Please design the tray that holds a tablet as the face of a hospital robot. It must be easy to swap the tablet, and nothing may rattle.

Origin at the middle of the tray's back; z runs toward the viewer. The tablet is 221 x 145 x 8 mm with 8.5 mm corners and weighs 440 g. It rests on four foam pads, 18 x 44 mm and 2.1 mm thick when squeezed, at (±90, ±37.5). A USB-C plug at the +x end stands out 7 mm and is 12 mm wide. Its tail, 5.4 mm thick, turns back behind the tablet, and the lead leaves rearward.

Behind is an 88 mm square metal plate with 4.5 mm holes on 75 x 75. At each end a separate 42 mm tall grip clamps the tablet from the front. It has M3 threads at (±117.5, ±14.5) that face back, and ends at x ±123. Its foot stands on the tray's floor, and its lip meets the tablet's front 14.6 mm further forward. People pull on the grips with up to 15 N. Wiped daily; 150 a year.

At 150 a year, a ribbed tray with ears and bosses suits printing in nylon powder. Gloss black paint gives it a surface that wipes clean.

The tray is 226 x 150 mm with 2 mm walls, which leaves 0.5 mm round the tablet. Ribs carry the pads at z 6.5, so the tablet's back sits at 8.6. That leaves 6.6 mm over the floor for the plug's 5.4 mm tail, and puts the glass just below the 17 mm rim. A 50 x 8 mm slot lets the lead out behind.

The end walls open over 42.6 mm for the grips and the plug. There the floor thickens to 5 mm, a band 42 mm tall that runs from the metal plate's edge out to the ears. A 15 N pull on a grip gives about 8 MPa where the lead slot narrows it. The worst place is the band's inner end: there the pull, 79 mm further out, bends only the 2 mm floor, its two long ribs and the rims. Without the rims' help that gives about 20 MPa, under half of the 48 MPa that printed nylon bears.

Four 10 mm bosses, 8 mm tall, take M4 inserts on the 75 mm pattern and stay 0.6 mm clear of the tablet.

CAD program (FreeCAD, mm):

```python
"""Tablet holder. A ribbed tray with an ear for each grip; its back lies on z = 0."""

import FreeCAD as App
import Part
from FreeCAD import Vector

SIDES = 1, -1  # the two signs, for mirrored places
CLEAR = {2: 2.4, 3: 3.4, 4: 4.5, 5: 5.5, 8: 8.4}
INSERT_L = {3: 5, 4: 8, 5: 9}  # heat-set inserts
HOLDER_W = 226
HOLDER_H = 150
HOLDER_R = 11
HOLDER_D = 17
HOLDER_WALL = 2
GRIP_SPAN = 246
GRIP_H = 42
GRIP_R = 6
VESA = 75
WEB_W = 88
LEAD_SLOT = (8, 50, 73)
HOLDER_RIB = 6.5
HOLDER_BEAM = 3
TABLET_PAD = (18, 44, 3)
TABLET_PADS = [(i * 90, j * VESA / 2) for i in SIDES for j in SIDES]
GRIP_SCREWS = [(s * 117.5, y) for s in SIDES for y in (-14.5, 14.5)]


def corners(w, h):
    return [(i * w / 2, j * h / 2) for i in SIDES for j in SIDES]


def drills(places, d):
    """What holes take away: through a wall on both sides of each place."""
    return [Part.makeCylinder(d / 2, 12, Vector(x, y, -6)) for x, y in places]


def block(w, h, d, z, x=0, y=0):
    """A box centred on x, y that stands on z."""
    return Part.makeBox(w, h, d, Vector(x - w / 2, y - h / 2, z))


def rounded_block(w, h, d, z, r):
    """A block with its upright edges rounded."""
    s = block(w, h, d, z)
    return s.makeFillet(r, [e for e in s.Edges if abs(e.CenterOfMass.z - z - d / 2) < 0.01])


def tub(w, h, d, z, r, bottom_r):
    """A rounded block with its bottom edges rounded too."""
    s = rounded_block(w, h, d, z, r)
    return s.makeFillet(bottom_r, [e for e in s.Edges if abs(e.CenterOfMass.z - z) < 0.01])


w, h = HOLDER_W - 2 * HOLDER_WALL, HOLDER_H - 2 * HOLDER_WALL

# tray, open at the top and at both grips
holder = tub(HOLDER_W, HOLDER_H, HOLDER_D, 0, HOLDER_R, 5)
holder = holder.cut(tub(w, h, HOLDER_D - HOLDER_WALL, HOLDER_WALL, HOLDER_R - HOLDER_WALL, 5 - HOLDER_WALL))
holder = holder.cut(block(GRIP_SPAN, GRIP_H + 0.6, HOLDER_D, HOLDER_WALL))

# ears
ear_d = HOLDER_WALL + HOLDER_BEAM
ears = rounded_block(GRIP_SPAN, GRIP_H, ear_d, -HOLDER_BEAM, GRIP_R)
ears = ears.cut(block(WEB_W + 1, 2 * GRIP_H, ear_d, -HOLDER_BEAM))
holder = holder.fuse(ears).removeSplitter()

# ribs
rib_d = HOLDER_RIB - HOLDER_WALL
ribs = [block(w, HOLDER_WALL, rib_d, HOLDER_WALL, 0, s * VESA / 2) for s in SIDES]
for x, y in corners(VESA, VESA):
    ribs.append(Part.makeCylinder(6, rib_d, Vector(x, y, HOLDER_WALL)))
for x, y in corners(VESA, (h + VESA) / 2):
    ribs.append(block(HOLDER_WALL, (h - VESA) / 2, rib_d, HOLDER_WALL, x, y))
for x, y in TABLET_PADS:
    for i in (-1, 0, 1):
        ribs.append(block(HOLDER_WALL, TABLET_PAD[1], rib_d, HOLDER_WALL, x + i * (TABLET_PAD[0] / 2 - 1), y))
holder = holder.multiFuse(ribs).removeSplitter()

# insert bosses
bosses = [Part.makeCylinder(5, INSERT_L[4], Vector(x, y, 0)) for x, y in corners(VESA, VESA)]
holder = holder.multiFuse(bosses).removeSplitter()
holes = [Part.makeCylinder(2.5, 2 * HOLDER_D, Vector(x, y, -HOLDER_D)) for x, y in corners(VESA, VESA)]

# lead slot
r = LEAD_SLOT[0] / 2
x1, x2 = LEAD_SLOT[2] - LEAD_SLOT[1] / 2, LEAD_SLOT[2] + LEAD_SLOT[1] / 2
a, b = Vector(x1 + r, -r, -HOLDER_D), Vector(x2 - r, -r, -HOLDER_D)
c, d = Vector(x2 - r, r, -HOLDER_D), Vector(x1 + r, r, -HOLDER_D)
slot = Part.Wire([
    Part.LineSegment(a, b).toShape(),
    Part.Arc(b, Vector(x2, 0, -HOLDER_D), c).toShape(),
    Part.LineSegment(c, d).toShape(),
    Part.Arc(d, Vector(x1, 0, -HOLDER_D), a).toShape(),
])
holes.append(Part.Face(slot).extrude(Vector(0, 0, 2 * HOLDER_D)))

holes += drills(GRIP_SCREWS, CLEAR[3])
for hole in holes:
    holder = holder.cut(hole)

result = holder.removeSplitter()
Part.show(result)
```
